A short swinging link guides the upper pivot of a toy robot's arm. It swings 68° on a fixed, greased axle, once per turn of a nearby crank, and 60 are needed each year.

Datum: the shoulder on the axle, measured outward. The axle's journal is 6.0 mm in diameter and 3.8 mm long, and a retaining ring closes it. The arm's pivot is 21 mm from the axle. Its eye has a 6.3 mm bore with 0.3 mm lead-ins and lies between 4.8 and 9.2 mm. Another ring, 3.8 mm thick and made for a 5.25 mm end, keeps it on.

The crank sweeps a circle of 16.1 mm radius in the same planes. Its axis is 25.8 mm from the axle, and the link stands between 56° and 125° from the line joining the two.

In walking, the link carries about 2.5 N along its length and 1.5 N sideways at the arm's pivot. Pupils take it off and refit it.

With so little load, room beside the crank settles the shape. The 12 mm eye stays 3.7 mm outside the crank's circle. At its nearest the arm's pivot is 22.5 mm from the crank axis, so a 10.14 mm collar still clears by 1.3 mm.

The link is PLA, printed solid and flat with its pin up. It is 3.6 mm thick, which leaves 0.2 mm of end play on the axle's journal. A drill brings the eye to 6.3 mm.

The arm's eye starts further out than the link's face, so the collar stands 1 mm above it as a shoulder. The pin has a 6.1 mm journal, 4.6 mm long, then steps down to a bevelled 5.25 mm end for the ring.

Because the pin stands across the layers, its root has a 0.3 mm fillet, which fits inside the eye's lead-in.

The model, in build123d:

```python
"""Rocker. Eye on the z axis, inner face at z = 0, which is 0.1 mm outward of the axle's shoulder; the collared pin lies toward +y.
Names that end in _X are places measured outward from the robot's centre plane; the axle's shoulder is at SLEEVE_X."""

from build123d import *

ROCKER_L = 21
PIN_D = 5.25                # the pins' ends, which take the locks
RUN_BORE, RUN_PLAY = 6.3, 0.2
JOURNAL_D = RUN_BORE - RUN_PLAY                                        # inside the eye; its step stops the lock
END_PLAY = 0.1              # at each face of an eye: an arm can cock by 1 degree
BEVEL = 0.5
LEAD_IN = 0.3
DRILL_POINT = 0.3           # of a 118 degree drill's diameter
LAYER = 0.2
SCAR_FLAT = 0.5             # under a pin that is printed lying, so that the mark of its support stays out of the fit
SLEEVE_X = 20.3
ARM_X = 27.3                # middle of the arm
LINK_W = 5.25
ARM_T = 4.4
ROCKER_T = 3.6
PIN_END_X = 36
ARM_IN_X, ARM_OUT_X = ARM_X - ARM_T / 2, ARM_X + ARM_T / 2
SHOULDER_X = ARM_IN_X - END_PLAY
ROCKER_X = SLEEVE_X + END_PLAY
ARM_LOCK_X = ARM_OUT_X + END_PLAY
COLLAR_D = 10.14
EYE_D = 12
LOW = (Align.CENTER, Align.CENTER, Align.MIN)


def turned(profile):
    """A solid of revolution about z through (radius, z) corners."""
    with BuildPart() as part:
        with BuildSketch(Plane.XZ):
            Polygon(*profile, align=None)
        revolve(axis=Axis.Z)
    return part.part


def scar_flat(d, start, end):
    """What a lying pin along z loses on its underside, which is +x."""
    return Solid.make_box(d, 2 * d, end - start, Plane((d / 2 - SCAR_FLAT, -d, start)))


def pin(length, journal, lying=False):
    """A pivot pin: the journal in its link's eye, a shoulder that sets the end play, and the bevelled end for the lock.
    Printed lying, it has a flat below, and its journal leaves room for the layers' steps."""
    r, d = PIN_D / 2, JOURNAL_D - LAYER / 2 if lying else JOURNAL_D
    with BuildPart() as pivot:
        add(turned([(0, 0), (d / 2, 0), (d / 2, journal), (r, journal), (r, length - BEVEL), (r - BEVEL, length), (0, length)]))
        if lying:
            add([scar_flat(d, 0, journal), scar_flat(PIN_D, journal, length)], mode=Mode.SUBTRACT)
    return pivot.part


def bore(d, length, through=True):
    """A hole with a lead-in at each mouth; a blind one ends in a drill's point."""
    r = d / 2
    end = [(r, length - LEAD_IN), (r + LEAD_IN, length), (0, length)] if through else [(r, length), (0, length + DRILL_POINT * d)]
    return turned([(0, 0), (r + LEAD_IN, 0), (r, LEAD_IN), *end])


collar = SHOULDER_X - ROCKER_X
with BuildPart() as rocker:
    with BuildSketch():
        Circle(EYE_D / 2)
        Rectangle(LINK_W, ROCKER_L, align=(Align.CENTER, Align.MIN))
    extrude(amount=ROCKER_T)
    with Locations((0, ROCKER_L, 0)):
        Cylinder(COLLAR_D / 2, collar, align=LOW)
    with Locations((0, ROCKER_L, collar)):
        add(pin(PIN_END_X - SHOULDER_X, ARM_LOCK_X - SHOULDER_X))
    root = rocker.edges().filter_by(GeomType.CIRCLE).filter_by_position(Axis.Z, collar, collar).sort_by(SortBy.RADIUS)[0]
    fillet(root, LEAD_IN)
    add(bore(RUN_BORE, ROCKER_T), mode=Mode.SUBTRACT)

result = rocker.part
```
